We need the button that a finger meets on the front of a rack power switch. There are four in each unit, so 16,000 a year.

Datum: the key's axis and the front face of the steel panel; forward is positive, mm.
- Switch: a round acetal plunger, 3.5 across with a 0.15 chamfer, ends at +1. It travels 0.25 and clicks at 1.6 N. It alone carries and guides the button. The switch's lid lies at -2.5.
- Panel: steel 1.2 thick with a 6.3 hole, and a 0.25 film on its front. The film is already on when the button is fitted, from the front and by hand.
- Neighbours: three of the buttons stand in a column at 12 pitch.

The button must hide the hole, and must not touch film, panel or lid anywhere in its stroke. The plunger's diameter scatters a little from batch to batch. Room air is -5 to 45 °C, and the equipment is mains powered.

A head 11.6 mm across covers the 6.3 mm hole and leaves 0.4 mm to the next key at 12 mm pitch. It can't pass the hole, so the cap is pressed onto the plunger from the front.

The stem is 5.4 mm across, with 0.45 mm of air around it in the hole. Its bore is 3.6 mm, looser than the plunger. Six small ribs in it leave 3.3 mm between them, and the plunger crushes each by 0.1 mm. Ribs take up scatter in the plunger that would make a plain bore either loose or too tight to press on by hand.

The plunger bottoms in the bore, which fixes the cap's height. The head's underside then stands 0.65 mm off the film: 0.25 for the stroke and 0.4 to spare. The stem ends 0.8 mm before the switch's lid.

The face is dished by 0.15 mm inside a rim, so a finger finds its middle. At 16,000 a year the cap is moulded, in flame-retardant PC-ABS for mains equipment.

The part in CadQuery (millimetres):

```python
"""Key cap."""

import cadquery as cq

COVE = 0.4
FILM = 0.25
KEY, KEY_FACE, KEY_RIM, KEY_DISH = 11.6, 2, 0.9, 0.15
KEY_STEM = 5.4
KEY_GRIP = 1.7
KEY_TRAVEL = 0.25
KEY_SEAT, KEY_UNDER = 1, FILM + KEY_TRAVEL + 0.4  # the plunger's tip and the cap's rim before the front face, with stroke to spare
KEY_BORE, KEY_RIB, KEY_RIBS, KEY_CRUSH = 3.6, 0.8, 6, 0.2  # the plunger crushes the ribs in the cap's bore
PLUNGER = 3.5

r, bore, dish, bevel = KEY / 2, KEY_BORE / 2, KEY_FACE - KEY_DISH, 0.25
cap = (
    cq.Workplane("XZ")
    .polyline([
        (0, KEY_SEAT), (bore, KEY_SEAT), (bore, -KEY_GRIP), (KEY_STEM / 2 - 0.05, -KEY_GRIP), (KEY_STEM / 2, KEY_UNDER), (r, KEY_UNDER),
        (r, KEY_FACE - bevel), (r - bevel, KEY_FACE), (r - KEY_RIM, KEY_FACE), (r - KEY_RIM - bevel, dish), (0, dish),
    ])
    .close()
    .revolve(360, (0, 0, 0), (0, 1, 0))
)
# the inside corner where the stem stands on the cap's underside
cap = (
    cap.edges("%CIRCLE")
    .edges(cq.selectors.RadiusNthSelector(2))
    .fillet(COVE / 2)
)
ribs = (
    cq.Workplane("XY", origin=(0, 0, bevel - KEY_GRIP))
    .polarArray((PLUNGER - KEY_CRUSH + KEY_RIB) / 2, 0, 360, KEY_RIBS)
    .circle(KEY_RIB / 2)
    .extrude(KEY_SEAT - (bevel - KEY_GRIP))
)

result = cap.union(ribs)
```
